Two legs of a clockwork walking toy slide up and down on this part, which stays still in the motor. Datum: the part's axis and the middle plane between the motor plates.

- The plates' inner faces are 5.0 mm to each side of the middle. The plates are 0.46 mm thick, with 2.1 mm holes.
- The legs are 0.46 mm sheet, and their inner faces lie 6.0 mm from the middle. Each has an upright slot 2.1 mm wide, slides 2.4 mm and tilts by 3° each way.
- The legs must stay on, yet move freely. They are fitted after the plates are riveted.
- Between the plates, a weight with a 4.8 mm hole swings round the part by 0.65 mm each way.
- A blocked foot presses a leg against it with up to 4 N.
- It gets a drop of oil and runs in dry rooms.
- Number a year: 50,000.

The legs go on after the plates, so what keeps them there must be added from outside. I use retaining rings, DIN 6799 size 1.5, whose smallest shaft is 2 mm. That diameter also runs in the 2.1 mm holes and slots.

Between the plates the rod is 2.6 mm thick and 10 mm long. Its two shoulders stop it from sliding out, and the swinging weight keeps 1.1 − 0.65 = 0.45 mm of air.

The ring grooves are 1.5 mm across and 0.5 mm wide. They begin 6.56 mm from the middle, 0.1 mm outside each leg, so the legs are held but not pinched. The rod runs on 0.7 mm past each groove, and 0.3 mm chamfers lead the legs' slots on.

Strength decides nothing: 4 N about 1 mm outside the plate gives 5 MPa in a 2 mm end. Brass C260 slides well on the steel legs. The rod is headed from wire, and the grooves are turned.

CAD program (CadQuery, mm):

```python
"""Guide rod. Its shoulders lie between the plates; its ends guide the legs' slots, under retaining rings."""

import cadquery as cq

PLATE = 0.46
PLAY = 0.1
LEAD = 0.2  # chamfer on the ends of shafts
LEG_X = 6
INSIDE = 5  # half the room between the plates
GUIDE_D = 2.6
CLIP_SHAFT = 2
CLIP_GROOVE = 1.5
CLIP_T = 0.4
GROOVE_W = 0.5


def grooved(shaft, *starts):
    """The shaft with a groove for a retaining ring above each height."""
    for start in starts:
        ring = (
            cq.Workplane("XY", origin=(0, 0, start))
            .circle(CLIP_SHAFT)
            .circle(CLIP_GROOVE / 2)
            .extrude(GROOVE_W)
        )
        shaft = shaft.cut(ring)
    return shaft


GUIDE_CLIP = LEG_X + PLATE + PLAY
CLIP_END = CLIP_T + 0.8
GUIDE_GROOVES = (GUIDE_CLIP, -GUIDE_CLIP - GROOVE_W)


def guide_rod_plain():
    shaft = cq.Workplane("XY").circle(CLIP_SHAFT / 2).extrude(GUIDE_CLIP + CLIP_END, both=True)
    return (
        cq.Workplane("XY")
        .circle(GUIDE_D / 2)
        .extrude(INSIDE, both=True)
        .union(shaft)
        .faces("<Z or >Z")
        .edges()
        .chamfer(1.5 * LEAD)
    )


result = grooved(guide_rod_plain(), *GUIDE_GROOVES)
```
